A steel collar at the top of a robot's vertical shaft keeps the shaft from dropping out of its nuts. It needs a soft face for the moment when it lands. The collar is 51 mm across with a flat underside, and the shaft through it is 25 mm, with a trace of oil on it. What it lands on is a fixed polyurethane ring, 47.8 mm outside and 30 mm inside, which does most of the springing.

A full-speed overrun is estimated at 33 J, with about 8.5 kN between the faces; this happens only in crashes. The part travels with the collar, face down, and must not fall off. 400 a year, plus spares.

The polyurethane ring is the main spring; this part softens the first touch and spreads the load. A flat disc is enough, laser cut from 6 mm rubber sheet, so neither mould nor turning is needed. Nitrile rubber stands the oil from the shaft.

The disc is 46 mm across. That leaves 2.5 mm of the collar's underside free all round, so the rubber can spread under load and still be backed by steel. The 26 mm hole clears the shaft by 0.5 mm.

It meets the ring between 30 and 46 mm, an area of 955 mm², so 8.5 kN makes 8.9 MPa. That is hard on rubber, so I treat the disc as a spare to be checked after a full-speed crash. Both faces are plain, which gives the glue nearly the whole upper face of the disc.

The part in OpenSCAD (millimetres):

```openscad
// Upper buffer.

$fn = 96;

BUFFER_D = 46;
BUFFER_H = 6;
PULLEY_BORE = 26;
eps = 0.01;

difference() {
    cylinder(d = BUFFER_D, h = BUFFER_H);
    translate([0, 0, -eps])
        cylinder(d = PULLEY_BORE, h = BUFFER_H + 2 * eps);
}
```
